This washer closes the lower end of a small coil and lets both wire ends out. Datum is the coil's axis.

An 8 mm steel core passes through. Above lies the winding, from 8.3 to 17.4 mm in diameter, of 0.5 mm enamelled wire. Its start leaves downward 5.2 mm from the axis in a 2.2 mm insulating sleeve, its finish 8.3 mm from the axis in a 1.3 mm one, both on the same radius. Below, a 14 mm E-clip bears on the washer, with its 5.84 mm mouth turned to the start lead.

The space along the core is 1.5 mm. A shrink sleeve with a 0.6 mm wall is drawn over the rim and down onto the winding, and needs a step of at least 1 mm to hold; the next coil's axis is 22 mm away. The washer must insulate and stand a soldering iron near the leads. It takes only the winding's side pressure. Each machine has two, so 800 a year.

Phenolic laminate insulates and doesn't soften near a soldering iron as most plastics do. Milling it from 1.5 mm sheet fills the space given and needs no mould at 800 a year. A laser would char the edges, and char conducts.

The bore is 8.2 mm for an easy fit on the core. The outside is 20 mm, which gives the shrink sleeve a 1.3 mm step to grip over and leaves 2 mm to the next coil's washer for two sleeve walls.

The start lead gets a slot 2.4 mm wide, open to the bore, because the wire begins right at the core and needs room for its sleeve. The finish has a 1.5 mm hole. Its inner edge is 7.55 mm from the axis, so it clears the clip's 7 mm radius. A web of 1.15 mm remains between slot and hole, and 0.95 mm outside the hole.

CAD program (CadQuery, mm):

```python
"""Bottom coil washer."""

import cadquery as cq

CORE_D = 8
CHEEK_D = 20
CHEEK_T = 1.5
START_SLOT, FINISH_HOLE, LEAD_RS = 2.4, 1.5, (5.2, 8.3)  # for the winding's sleeved ends


def ring(bore, d, height):
    return cq.Workplane("XY").circle(d / 2).circle(bore / 2).extrude(height)


def make_top_coil_washer():
    return ring(CORE_D + 0.2, CHEEK_D, CHEEK_T)


washer = (
    make_top_coil_washer()
    .pushPoints([(0, -LEAD_RS[0] / 2)])
    .slot2D(LEAD_RS[0] + START_SLOT, START_SLOT, 90)
    .cutBlind(CHEEK_T)
    .pushPoints([(0, -LEAD_RS[1])])
    .circle(FINISH_HOLE / 2)
    .cutBlind(CHEEK_T)
)

result = washer
```
